This bracket holds the side of the plastic cover over the couch's low steel link. There are six to a couch, 24 a year.

Measure outward from the link's centre line and up from the room's floor. That holds for the four brackets on the link's straight sides. The other two stand 10° round its far end, and there the floor's edge, the skirt and the cover are measured from the axis of that round end. The bracket stands on the link's steel floor plate, whose top is at 39 and whose edge is 294 out. The beam's web ends 235 out. A thin skirt stands at 295 to 297, with its top at 135, and it must come off without disturbing the bracket.

The cover is 6 mm thick. At a height of 155 its outside is 316 out and leans inward by 1.1°. An M5 screw comes through it there, square to the surface. Expect someone to lean on the cover: 300 N at the screw.

The screw is outside the skirt and the footing is inside it, so the bracket has to reach over the top. It rises as a 25 mm wide post from 255 to 280 out, then steps outward at 142.5, which clears the skirt by 7.5. Its end face leans with the cover and stops 0.1 short of it.

Cut from 15 mm S355 plate, the whole shape is one flat profile with no bend, and it welds straight to the link's floor. The thickness also leaves 5 mm of metal on each side of the M5 thread.

Leaning bends the foot with 300 × (155 − 39) = 35 N m. On 15 × 25² / 6 = 1,560 mm³ that is 22 MPa.

I tap the thread through a template after welding. Weld shrinkage moves the arm, and the cover's holes won't follow it.

CAD program (CadQuery, mm):

```python
"""Cover arm. Stands on the beam's floor and reaches over the skirt to the cover's side.

Drawn lying flat: x is the distance outward, y the height above the room's floor, and z = 0 the middle of the plate's thickness.
"""

import math
import cadquery as cq

PITCH = {3: 0.5, 4: 0.7, 5: 0.8, 6: 1, 8: 1.25, 10: 1.5, 12: 1.75, 16: 2}
CORE = {3: 2.5, 4: 3.3, 5: 4.2, 6: 5, 8: 6.8, 10: 8.5, 12: 10.2, 16: 14}
COVER_R = 317
COVER_BOTTOM = 97
COVER_WALL = 6
COVER_DRAFT = 1.1
BEAM_BOTTOM = 24
BEAM_PLATE = 15
COVER_ARM = dict(inner=255, width=25, screw_z=155)
BEAM_FLOOR = BEAM_BOTTOM + BEAM_PLATE


def tapped(spot, size, depth, below=0):
    """Threads that start so far below the heads; a blind one has three pitches of core hole under it."""
    start = cq.Workplane(spot).workplane(offset=-below)
    thread = start.circle(size / 2).extrude(-depth)
    core = start.circle(CORE[size] / 2).extrude(-(depth + 3 * PITCH[size]))
    return thread.union(core)


def cover_radius(z):
    return COVER_R - (z - COVER_BOTTOM) * math.tan(math.radians(COVER_DRAFT))


def on_cover(z):
    """A spot on the drafted side of the link's cover, at +x of its round end."""
    draft = math.radians(COVER_DRAFT)
    return cq.Plane(origin=(cover_radius(z), z, 0), xDir=(0, 0, 1), normal=(math.cos(draft), math.sin(draft), 0))


inner, outer = COVER_ARM["inner"], COVER_ARM["inner"] + COVER_ARM["width"]
screw = on_cover(COVER_ARM["screw_z"])
low, high = (COVER_ARM["screw_z"] + way * COVER_ARM["width"] / 2 for way in (-1, 1))
arm = (
    cq.Workplane("XY")
    .polyline([
        (inner, BEAM_FLOOR),
        (outer, BEAM_FLOOR),
        (outer, low),
        *((cover_radius(z) - COVER_WALL - 0.1, z) for z in (low, high)),
        (inner, high),
    ])
    .close()
    .extrude(BEAM_PLATE / 2, both=True)
    .cut(tapped(screw, 5, 13, COVER_WALL))
)

result = arm
```
